When a breaker opens under fault, the arc must leave the fixed contact tip quickly and move into a stack of splitter plates. This part leads it there. Measure y from the tip's outer edge toward the stack, and z from the strap's top face.
- Strap: copper, 12 mm wide, ending at y 4.5. The part is brazed to it.
- Contact tip: 5 mm wide, 1.5 mm high.
- A second limb of the strap lies beyond, with a rounded corner of 5.5 mm radius centred at y 11.5, z −5.5. The part must not touch it.
- Splitter plates: 17 mm wide, reaching y 8.8; the lowest has its underside at z 3.3. Side cheeks stand at x ±8.5.
- Exposed to the arc of a 25 kA fault.
- Three per breaker: 300,000 a year.

Steel draws an arc toward itself and stands its heat better than bare copper, so I blank the runner from 1 mm mild steel. It is tumbled, then nickel plated so that it takes the braze.

It starts 0.3 mm from the tip and is 5 mm wide there, like the tip, so the arc finds an edge straight ahead. It then widens to 14 mm, which spreads the arc's foot across most of the plates' width and still leaves 1.5 mm to each cheek.

At 8.5 mm long it ends level with the plates. About half of that length lies on the strap for brazing. The rest overhangs and clears the second limb by 0.6 mm, so the current still has to go round the strap. The corners are rounded to 1 mm.

The model, in FreeCAD:

```python
"""Arc runner. Here y starts at its near edge, which lies at y 0.3 in the brief."""

import FreeCAD as App
import Part
from FreeCAD import Vector

ARC_T = 1
CORNER_R = 1

corners = [(2.5, 0), (7, 5), (7, 8.5)]
corners += [(-u, v) for u, v in reversed(corners)]

points = [Vector(u, v, 0) for u, v in corners]
face = Part.Face(Part.makePolygon(points + points[:1]))
part = face.extrude(Vector(0, 0, ARC_T))

upright = [e for e in part.Edges if e.BoundBox.ZLength > ARC_T / 2]
result = part.makeFillet(CORNER_R, upright)
Part.show(result)
```
